This guide rail leads movers through 180 degrees at 4 m/s. u is outward from the track's rim, heights from mid-plane.

- Path at u -20: s = 0 to 500, 131.5 mm radius, 72 mm easing at each end.
- Each mover has tyres leaning 45 degrees, touching at heights ±7.8: one pair in its middle at u 4.8, 160 N each; two pairs 23 mm before and behind at u 33.2, 80 N each. Tyres are squeezed 0.1 mm.
- A loaded mover pulls outward with 207 N.
- Jaws leave u 41 and heights ±13.5 free at the mover's middle.
- Rim: M4 threads at s = 8.3, 75, 158.3, 250, 341.7, 425; 3 mm dowels, 2 mm proud.
- Straight rails join at s = -30 (fork) and 470 (tongue 19 mm wide, R3.5, widening to 39 mm over 26.5 mm), with M3 screws at u 19 and pins at u 14 and 24.
- A person may lean on it with 300 N. A brush earths movers on the lower outer edge. The rim is earthed.
- 400 a year.

In the curve the front and rear tyres stand on a chord. Their contact lies at about 185 mm radius, so they reach 23² / (2 x 185) = 1.4 mm further out than on a straight. With only 0.1 mm of squeeze, a groove of constant width would jam. I therefore give the two flanks separate tracks: the outer one has a radius 1.5 mm larger, and each eases in its own way.

The changing groove rules out bending a straight section, so the rail is milled from 6061-T6 plate and hard anodised, except for the lower edge chamfer, which stays bare for the brush, and the seats of the six screw heads. With the chamfer alone bare, the coat insulates the rail from the rim and the brush earths nothing; through bare seats the screws earth the rail. Their counterbores are therefore plugged while the rail is anodised. It is 39 x 22.2 mm with a 7.2 mm web.

Six M4 screws pass through from outside, their heads sunk 5.5 mm. A 3.03 mm slot along the inner face rides on the rim's dowels, which carry the vertical load of a hand.

The ends are a tapered tongue and a fork. Their flanks meet without play, and 0.2 mm stays free at the tongue's tip. Each has an M3 thread that opens into a 14 x 19 mm window, and two reamed pin holes.

CAD program (CadQuery, mm):

```python
"""Curved rail.

The origin lies midway between the path's two ends, s = 0 and s = 500; the rim is at x = 153.35 and x = -153.35 there. z = 0 is the mid-plane.
Modules, teeth and coils are those of the motor behind the rim.
"""

import math
import cadquery as cq

MODULE_L, CURVE_L = 250, 500
OVER_MODULES = 306.7
PATH_U = -20  # middle of the teeth
PATH_HALF = OVER_MODULES / 2 + PATH_U
EASE_ARC, PATH_EASE = 18, (1 / 8, 3 / 8, 5 / 8, 7 / 8)  # each clothoid is four tangent arcs, with these shares of the full curvature
COIL_PITCH = MODULE_L / 15
RAIL_W, RAIL_Z, WEB_Z = 39, 22.2 / 2, 3.6
WEB_U = (9, 29)
RAIL_MID = sum(WEB_U) / 2
FLANK = RAIL_Z - WEB_Z
INNER_EASE, OUTER_EASE = (0.12, 0.4, 0.49, 0.92), (0.17, 0.88)  # each track eases in its own way: the tyres' squeeze stays within 0.01 all round
RIM_CHAMFER = 1  # the lower one is left bare, for the brushes
TIP_S, LAP, TIP_W, TIP_R, TIP_GAP, HORN_CUT = -30, 26.5, 19, 3.5, 0.2, 2
POST, WINDOW_W, WINDOW_R, SHORT_WINDOW = 9, 14, 3.5, 19
RAIL_SINK = 5.5  # the screw heads' seats are left bare too: the screws earth the rail
CURVE_RAIL_COILS = (0, 4, 9, 14.5, 20, 25)  # screws stand opposite these coils, counted from 0; 14.5 is between two
PIN_D, PIN_IN, PIN_SLOT_W, PIN_SLOT_DEPTH = 3, 4, 3.03, 2.3
JOINT_PIN_U = (RAIL_MID - 5, RAIL_MID + 5)  # dowels keep the tracks level over the joints
PITCH = {2.5: 0.45, 3: 0.5, 4: 0.7, 5: 0.8, 12: 1.75}


class Course:
    """The motor's path through a module: legs of (length, curvature) from a start that heads along +y."""

    def __init__(self, start, legs):
        self.start, self.legs = start, legs
        self.length = sum(length for length, _ in legs)

    def pose(self, s, u=PATH_U):
        (x, y), a, left = self.start, 0, s
        for length, bend in [*(self.legs if s > 0 else []), (math.inf, 0)]:
            run = min(length, left)
            chord = 2 * math.sin(bend * run / 2) / bend if bend else run
            x, y = x - chord * math.sin(a + bend * run / 2), y + chord * math.cos(a + bend * run / 2)
            a, left = a + bend * run, left - run
        return x + (u - PATH_U) * math.cos(a), y + (u - PATH_U) * math.sin(a), math.degrees(a)

    def at(self, s):
        """A frame with x outward and y along the path."""
        x, y, a = self.pose(s, 0)
        return cq.Location((x, y, 0), (0, 0, 1), a)

    def spans(self, s0, s1):
        marks = [sum(length for length, _ in self.legs[:k]) for k in range(1, len(self.legs))]
        marks = [s0, *(m for m in marks if s0 < m < s1), s1]
        return list(zip(marks, marks[1:]))

    def trace(self, sketch, u, spans):
        """Draws on along one offset."""
        for a, b in spans:
            p, m, q = (self.pose(s, u) for s in (a, (a + b) / 2, b))
            sketch = sketch.threePointArc(m[:2], q[:2]) if abs(q[2] - p[2]) > 1e-6 else sketch.lineTo(*q[:2])
        return sketch

    def band(self, u0, u1, s0, s1, height):
        """The strip between two offsets, with its middle at z = 0."""
        spans = self.spans(s0, s1)
        sketch = cq.Workplane("XY", origin=(0, 0, -height / 2)).moveTo(*self.pose(s0, u0)[:2])
        sketch = self.trace(sketch, u0, spans).lineTo(*self.pose(s1, u1)[:2])
        sketch = self.trace(sketch, u1, [(b, a) for a, b in reversed(spans)])
        return sketch.close().extrude(height)


def half_turn(shares, centre=None):
    """A straight lead, easing arcs, an arc and the same backwards. Gives the course and its centre's y."""
    radius = PATH_HALF
    for _ in range(12):
        easing = [(EASE_ARC, share / radius) for share in shares]
        bend = Course((PATH_HALF, 0), [*easing, (math.pi * radius - 2 * EASE_ARC * sum(shares), 1 / radius), *easing[::-1]])
        x, depth, _ = bend.pose(bend.length / 2)
        radius += x
    lead = (CURVE_L - bend.length) / 2 if centre is None else centre - (depth - radius)
    return Course(bend.start, [(lead, 0), *bend.legs, (lead, 0)]), lead + depth - radius


CURVE, CURVE_CENTRE = half_turn(PATH_EASE)
INNER_TRACK, OUTER_TRACK = (half_turn(shares, CURVE_CENTRE)[0] for shares in (INNER_EASE, OUTER_EASE))


def mirrored(points):
    return [(a, -b) for a, b in reversed(points)]


def placed(body, place):
    return cq.Workplane(obj=body.val().moved(place))


def run_along(course, points, s0, s1):
    """Carries a section of (u, z) points along a course: extruded on the straight legs, revolved on the arcs."""
    legs = []
    for a, b in course.spans(s0, s1):
        sketch = cq.Workplane("XZ").polyline(points).close()
        turn = course.pose(b)[2] - course.pose(a)[2]
        if turn < 1e-6:
            leg = sketch.extrude(-(b - a))
        else:
            centre = PATH_U - (b - a) / math.radians(turn)
            leg = sketch.revolve(turn, (centre, 0, 0), (centre, 1, 0))
        legs.append(leg.val().moved(course.at(a)))
    return cq.Workplane().newObject(legs)


def bore(place, at, along, d, depth, kind="drill"):
    """A hole: "drill", "flat" (a counterbore), "ream" or "tap". depth is what is usable; the drill goes on by spare."""
    core, spare = d, 0
    if kind == "tap":
        core, spare = round(d - PITCH[d], 2), round(1.7 * PITCH[d], 1)
    elif kind == "ream":
        core, spare = d - 0.2, 0.6
    tip = 0 if kind == "flat" else 0.3 * core
    end = depth + spare
    full = depth if kind == "tap" else end
    outline = [(0, 0), (d / 2, 0), (d / 2, full), (core / 2, full), (core / 2, end), (0, end + tip)]
    tool = cq.Workplane("XZ").polyline(list(dict.fromkeys(outline))).close().revolve(360, (0, 0, 0), (0, 1, 0))
    return tool.val().moved(place * cq.Location(cq.Plane(origin=at, normal=along)))


def coil_s(index):
    return (index + 0.5) * COIL_PITCH


def tongue(gap=0):
    """A rail's tongue, tip at y = 0, drawn on past both edges of the rail."""
    lines = [((edge - tip) / LAP, tip) for edge, tip in ((0, RAIL_MID - TIP_W / 2), (RAIL_W, RAIL_MID + TIP_W / 2))]
    near, far = ([(tip + slope * y, y) for slope, tip in lines] for y in (-gap, LAP + 10))
    body = cq.Workplane("XY", origin=(0, 0, -RAIL_Z)).polyline(near + far[::-1]).close().extrude(2 * RAIL_Z)
    return body.edges("|Z").edges("<Y").fillet(TIP_R)


TONGUE_PLACE = CURVE.at(TIP_S)
FORK_PLACE = CURVE.at(CURVE.length) * cq.Location((0, TIP_S, 0))
ENDS = ((TONGUE_PLACE, 1), (FORK_PLACE, -1))


def rail_blank():
    """The rail's outline at full height: the tongue at its start, the fork at its end."""
    root = CURVE.length + TIP_S
    beside = cq.Workplane().box(2 * RAIL_W, LAP + 8, 2 * RAIL_Z).translate((RAIL_W / 2, LAP / 2, 0)).cut(tongue())
    strip = CURVE.band(0, RAIL_W, TIP_S - 1, root + LAP - HORN_CUT, 2 * RAIL_Z)
    return strip.cut(placed(beside, TONGUE_PLACE)).cut(placed(tongue(TIP_GAP), FORK_PLACE))


def rail_screw_bores():
    bores = []
    for k in CURVE_RAIL_COILS:
        place = CURVE.at(coil_s(k))
        bores.append(bore(place, (RAIL_W, 0, 0), (-1, 0, 0), 4.5, RAIL_W + 0.5))
        bores.append(bore(place, (RAIL_W, 0, 0), (-1, 0, 0), 8, RAIL_SINK, "flat"))
    return bores


def draw_bores():
    """The screw that draws a joint tight is threaded in the curve's post; a dowel lies on each side of it."""
    holes = [(RAIL_MID, 3, POST + 1.5, "tap"), *((u, PIN_D, PIN_IN + 0.3, "ream") for u in JOINT_PIN_U)]
    return [bore(end, (u, 0, 0), (0, k, 0), *size) for end, k in ENDS for u, *size in holes]


INNER_GROOVE = [(WEB_U[0] - FLANK, RAIL_Z), (WEB_U[0], WEB_Z), (RAIL_MID + 3, WEB_Z), (RAIL_MID + 3, RAIL_Z)]
OUTER_GROOVE = [(RAIL_MID - 3, RAIL_Z), (RAIL_MID - 3, WEB_Z), (WEB_U[1], WEB_Z), (WEB_U[1] + FLANK, RAIL_Z)]
RIM_CORNER = [(RAIL_W - RIM_CHAMFER - 1, RAIL_Z + 1), (RAIL_W + 1, RAIL_Z - RIM_CHAMFER - 1), (RAIL_W + 1, RAIL_Z + 1)]

guide = rail_blank()
for line, groove in ((INNER_TRACK, INNER_GROOVE), (OUTER_TRACK, OUTER_GROOVE), (CURVE, RIM_CORNER)):
    for points in (groove, mirrored(groove)):
        guide = guide.cut(run_along(line, points, TIP_S - 2, line.length + 2))
guide = guide.cut(CURVE.band(-1, PIN_SLOT_DEPTH, TIP_S, CURVE.length, PIN_SLOT_W))

window = cq.Workplane().box(WINDOW_W, SHORT_WINDOW, 2 * RAIL_Z).edges("|Z").fillet(WINDOW_R)
for end, k in ENDS:
    guide = guide.cut(placed(window, end * cq.Location((RAIL_MID, k * (POST + SHORT_WINDOW / 2), 0))))

guide = guide.cut(cq.Workplane().newObject(draw_bores() + rail_screw_bores()))

result = guide
```
